A small shelf robot has a coil spring over each of its two rocking wheel arms. Each spring needs a seat at both ends, and one design should serve all four places, 12,000 a year.

- Spring: 20 mm outside, 16.8 mm inside, 1.6 mm wire. It must be 50 mm long at rest.
- The arm's top and the steel bridge above it are flat and 54 mm apart at rest. Arm and bridge are 25.4 and 26 mm wide.
- On the spring's axis the arm has an M4 thread and the 3 mm bridge a 4.5 mm hole. An M4 button head is 7.6 mm across and 2.2 mm high.
- The arm swings 4.7 degrees each way about a pivot 137 mm from the spring. The spring's force reaches 26 N.
- The spring must not wander sideways or rub on bare metal. Floor dirt and some damp get in.

The gap of 54 mm less the spring's 50 leaves 2 mm for each seat, so the flange is 2 mm thick. It is 22 mm across and carries the whole coil with 1 mm to spare all round.

A ring 4.5 mm high keeps the spring centred. It is 16.4 mm across at its root, 0.2 mm clear of the coil on each side, and narrows to 15.2 mm, so that the coil finds its way on and can tilt with the arm. The ring is hollow: the M4 head sits inside it on the 2 mm floor, below the ring's tip and away from the moving coils. The hole is 4.5 mm.

PA6 wears well against steel wire and doesn't corrode, and 26 N is little for it. At 12,000 a year it is injection moulded. The ring tapers inside and out and nothing is undercut, so the mould simply opens and shuts, with the gate at the flange's rim.

CAD program (CadQuery, mm):

```python
"""Spring seat."""

import cadquery as cq

SEAT_T = 2


# A round piece from its half section (radius, z).
result = (
    cq.Workplane("XZ")
    .polyline([
        (2.25, 0),
        (11, 0),
        (11, SEAT_T),
        (8.2, SEAT_T),
        (7.6, 6.5),
        (6, 6.5),
        (5.7, SEAT_T),
        (2.25, SEAT_T),
    ])
    .close()
    .revolve(360, (0, 0, 0), (0, 1, 0))
)
```
